- Closes the operator's side of a travelling carriage that holds hydraulic motors, valves and hoses. Fitters take it off for service.
- It lies on the rear edges of two side plates, each 10 mm thick, 310 mm apart over the outside.
- Seen from the side, those edges form two straight lines: an upper one 521 mm long, leaning 3.2° from the carriage's own height axis, and a lower one 324 mm long, leaning 16.9° the same way and running in under the carriage.
- The side plates have M5 threads in the middle of their edges: 40 and 480 mm from the upper end, and 290 mm down the lower line.
- From the upper end, the side plates' top edges rise inward, 61° from the height axis. A hood of 3 mm sheet lies between the plates, flush with these edges, and stops 3 mm short of the corner.
- It must keep out sawdust and glue and stand a knock from a board.
- 30 a year.

Both edge lines are straight, so one sheet follows them with a single bend of 13.7° and needs no seam. I make it of 3 mm S235. It weighs about 6 kg, which one fitter can lift off, and is thick enough to take a knock from a board between its screws.

The sheet is as wide as the body, 310 mm, so it covers both side plates and leaves no slit along them. At its upper end a plain edge leaves one, 3 mm wide and 290 mm long, where the hood stops short, and sawdust and glue slide down the hood into it. So the sheet has a lip there, 20 mm long, bent 64° in over the hood, which it laps by 17 mm. The hood rises inward, so the door still pulls straight off. Both bends have an inner radius of 4 mm, to which the side plates' corners are rounded. The lip's bend ends 2.5 mm from the corner, short of the hood.

Six 5.5 mm holes match the M5 threads, on lines 5 mm from each side, the middle of the 10 mm plates. They are laser-cut in the flat. None lies near either bend, so bending does not distort them. The outer edges have a 0.3 mm chamfer, because hands hold them at every service.

The part in CadQuery (millimetres):

```python
"""Back door, drawn as it sits on the carriage: x runs inward from the operator, y up the carriage's height axis, z across its width.

The origin lies 341 mm in from the upper end of the edge lines and 210 mm below it.
"""

import cadquery as cq

SHEET = 3
PLATE = 10
EDGE_BREAK = 0.3  # on the cut edges of pieces that are too large for the tumbler
CLEAR = {5: 5.5, 6: 6.6, 8: 9, 10: 11, 12: 13.5, 16: 17.5, 20: 22}  # clearance holes
BODY_W = 310
BACK_LINE = [(-341, 210), (-312, -310), (-218, -620)]
DOOR_SCREWS = [(0, 40), (0, 480), (1, 290)]  # leg of the back line, and distance along it
HOOD_SLOPE = [BACK_LINE[0], (-46, 374)]  # the hood's outer face, from the door's upper end inward
LIP = 20  # covers the slit where the hood stops 3 mm short
Z = cq.Vector(0, 0, 1)


def folded(line, thickness, radius, width):
    """Bent strip: line is one of its faces, and the metal lies to the left of it."""
    inner = [cq.Vector(*point) for point in line]
    lefts = [Z.cross((b - a).normalized()) for a, b in zip(inner, inner[1:])]
    outer = [
        point + (m + n) * (thickness / (1 + m.dot(n)))
        for point, m, n in zip(inner, [lefts[0], *lefts], [*lefts, lefts[-1]])
    ]
    strip = cq.Workplane("XY").polyline([p.toTuple()[:2] for p in inner + outer[::-1]]).close().extrude(width)
    for corners, r in ((inner[1:-1], radius), (outer[1:-1], radius + thickness)):
        for corner in corners:
            middle = (corner.x, corner.y, width / 2)
            strip = strip.edges("|Z").edges(cq.selectors.NearestToPointSelector(middle)).fillet(r)
    return strip


def along(line, leg, distance):
    """The place so far along one leg of a line, and the way to the right of it."""
    a, b = cq.Vector(*line[leg]), cq.Vector(*line[leg + 1])
    way = (b - a).normalized()
    return a + way * distance, way.cross(Z)


DOOR_BEND = 4  # as the side plates' corners are rounded
DOOR_LINE = [*BACK_LINE[::-1], along(HOOD_SLOPE, 0, LIP)[0].toTuple()[:2]]
DOOR_HOLES = (PLATE / 2, BODY_W - PLATE / 2)

part = folded(DOOR_LINE, SHEET, DOOR_BEND, BODY_W)
part = part.faces("<Z or >Z or <Y or >Y").edges().chamfer(EDGE_BREAK)
for at in DOOR_SCREWS:
    place, way = along(BACK_LINE, *at)
    holes = (
        cq.Workplane(cq.Plane(origin=place, xDir=Z, normal=way))
        .pushPoints([(z, 0) for z in DOOR_HOLES])
        .circle(CLEAR[5] / 2)
        .extrude(SHEET)
    )
    part = part.cut(holes)

result = part
```
